We make 300 compressors a year, each with an oil separator vessel whose pressure is read on a dial at the front. The dial gauge needs a fixed, tight connection to the vessel.

- Vessel shell: upright cylinder, 300 mm outside, 5 mm wall, with a 24 mm hole for this part. The hole's axis is horizontal and meets the vessel's.
- Gauge: G1/4 male thread, 11 mm long, at the centre of its back. It seats on a flat face 176 mm from the vessel's axis. The thread is parallel, and is made tight with sealant.
- Inside the vessel a baffle, 220 mm in outside diameter, must stay clear.
- The gauge only needs the pressure; no air flows through it.
- Design pressure is 13 bar, with oily air at up to 110 °C.

The gauge's face is 26 mm outside the shell, and a 5 mm wall is too thin to hold its thread. A round boss bridges that distance. It is turned from P355 bar, which can be welded to the pressure shell.

At 24 mm diameter it fills the shell's hole and leaves 5.4 mm of steel round the G1/4 thread. It is 33 mm long and so ends 143 mm from the vessel's axis, 2 mm inside the shell. The whole wall thickness then meets the boss, and the baffle is still 33 mm away.

The pressure pushes it outward with 1.3 × π/4 × 24² = 590 N, which is little for a weld 75 mm round.

The tapped hole is drilled 23 mm deep, ample for the gauge's 11 mm stud. Beyond it only a 5 mm passage goes on into the vessel: enough for a reading, and a smaller leak if the gauge ever breaks off. The outer edge has a 1 mm chamfer.

The model, in CadQuery:

```python
"""Gauge boss. The gauge's seat lies on z = 0, 176 mm from the vessel's axis, and z points away from the vessel."""

import math
import cadquery as cq

G14 = (13.157, 1.337)
PORT_THREAD = 19
DRILL_POINT = 140
SMALL_BOSS_D = 24

length = 33
passage = 5

# The tapped hole in the boss's face; the passage behind it is drilled further down.
thread_d, pitch = G14
finished = PORT_THREAD + 1
depth = finished + math.ceil(2 * pitch)
r = round(thread_d - pitch + 0.01, 1) / 2
drill_point = r / math.tan(math.radians(DRILL_POINT / 2))

port = (
    cq.Workplane("XZ")
    .polyline([
        (0, 0),
        (thread_d / 2, 0),
        (thread_d / 2, -finished),
        (r, -finished),
        (r, -depth),
        (0, -depth - drill_point),
    ])
    .close()
    .revolve(360, (0, 0), (0, 1))
)

boss = (
    cq.Workplane("XY")
    .circle(SMALL_BOSS_D / 2)
    .extrude(-length)
    .faces(">Z")
    .edges()
    .chamfer(1)
    .faces(">Z")
    .workplane()
    .hole(passage)
    .cut(port)
)

result = boss
```
